The thruster of an underwater vehicle swivels on a ball seat at the tail's tip. This frame holds the seat from a servo plate further forward. Datum: the seat's front face and the axis; distances run forward.

- Seat: three M3 threads at radius 20.5 mm, at 90°, 210° and 330°.
- Plate: its aft face is at 88 mm; M4 screws at radius 60.5 mm, at 30°, 150° and 270°.
- A 12 mm rod passes through the middle and pivots 16 mm behind the datum. It works to 15° in any direction and must be stopped at 17°.
- Steering arms swing between 50 and 72 mm: in line with the M4 screws, keep 47 mm from the axis there. Elsewhere the arms reach up to 56 mm from it.
- The tail shell's inside radius is 33 mm at 3 mm, 53 mm at 43 mm and 70 mm at the plate.
- Loads: 51 N of thrust forward; 270 N sideways on the rod, 62 mm forward, with the servos stalled at the stop.
- Fresh and salt water. Two a year.

Only an open frame fits between the swinging arms and the shell. I cut it in one piece from 2.28 mm stainless 316 and bend each leg three times, from the foot inward.

The hub is a 45 mm disc with three lobes for the seat screws. Its middle window is the rod's stop: 2 × 18.28 × tan 17° + 12 / cos 17° = 23.7 mm. No separate stop is needed.

From the hub each leg slopes outward at 30° to the axis until it is 50 mm out, then runs straight past the arms and turns out to a foot under its M4 screw. This follows the shell closely.

The legs are 14 mm wide, so sideways loads bend them edgeways. The worst leg takes about 180 N, at most 62 mm from the hub: 180 × 62 / 74 mm³ = 151 MPa. Thrust bends them flatways, by at most 17 N × 40 mm / 12 mm³ = 57 MPa. Added together they would just reach the steel's yield of about 205 MPa, and the sloping part of each leg is twisted as well, so a stall at the stop is to be tested.

CAD program (build123d, mm):

```python
"""Tail spider. z = 0 is the seat's front face and z points aft, so the brief's distances forward are negative here.
SEAT_FRONT, BEAD_Z, HUB_FRONT and PLATE_Z are counted from the rod's pivot."""

from math import cos, radians, sin, tan
from build123d import *

STOP_SWING = 17
SEAT_FRONT = -16
SEAT_SCREW_R, SEAT_SCREW_ANGLES = 20.5, (90, 210, 330)
ROD_ROOT_D = 12
BEAD_Z = {"port": -72, "starboard": -83}
ARM_T = 8
HUB_FRONT = BEAD_Z["starboard"] - ARM_T / 2
SERVO_NOSE = 20
PLATE_T = 3.04
PLATE_Z = HUB_FRONT - SERVO_NOSE + PLATE_T
TAIL_POST_R = 60.5
LEG_ANGLES = (30, 150, 270)
SPIDER_T, LEG_W, LEG_ROOT_R, LEG_R, LEG_SLOPE, FOOT_R = 2.28, 14, 26, 50, 30, 66
SPIDER_HUB_D, SPIDER_LOBE_D = 45, 11
STOP_WINDOW = round(2 * (SPIDER_T - SEAT_FRONT) * tan(radians(STOP_SWING)) + ROD_ROOT_D / cos(radians(STOP_SWING)), 1)
CLEARANCE = {3: 3.4, 4: 4.5, 5: 5.5}


def polar(r, angle):
    return r * cos(radians(angle)), r * sin(radians(angle))


def bent_section(middle, thickness):
    """The section of a strip along this middle line, bent at an inner radius of one thickness."""
    with BuildSketch() as sketch:
        with BuildLine():
            FilletPolyline(*middle, radius=1.5 * thickness)
        trace(line_width=thickness)
    return sketch.sketch


SPIDER_FOOT_Z = PLATE_Z - SEAT_FRONT + SPIDER_T / 2
SPIDER_LEG = [(SPIDER_HUB_D / 2 - 3, -SPIDER_T / 2), (LEG_ROOT_R, -SPIDER_T / 2), (LEG_R, -SPIDER_T / 2 - (LEG_R - LEG_ROOT_R) / tan(radians(LEG_SLOPE))),
              (LEG_R, SPIDER_FOOT_Z), (FOOT_R, SPIDER_FOOT_Z)]


def spider_hub():
    with BuildSketch() as sketch:
        Circle(SPIDER_HUB_D / 2)
        with Locations(*[polar(SEAT_SCREW_R, a) for a in SEAT_SCREW_ANGLES]):
            Circle(SPIDER_LOBE_D / 2)
            Circle(CLEARANCE[3] / 2, mode=Mode.SUBTRACT)
        Circle(STOP_WINDOW / 2, mode=Mode.SUBTRACT)  # the rod's hard stop
    return sketch.sketch


with BuildPart() as spider:
    extrude(spider_hub(), amount=-SPIDER_T)
    for angle in LEG_ANGLES:
        extrude(Plane.XZ.rotated((0, 0, angle)) * bent_section(SPIDER_LEG, SPIDER_T), amount=LEG_W / 2, both=True)
    with Locations(*[(*polar(TAIL_POST_R, a), SPIDER_FOOT_Z) for a in LEG_ANGLES]):
        Hole(CLEARANCE[4] / 2, SPIDER_T)

result = spider.part
```
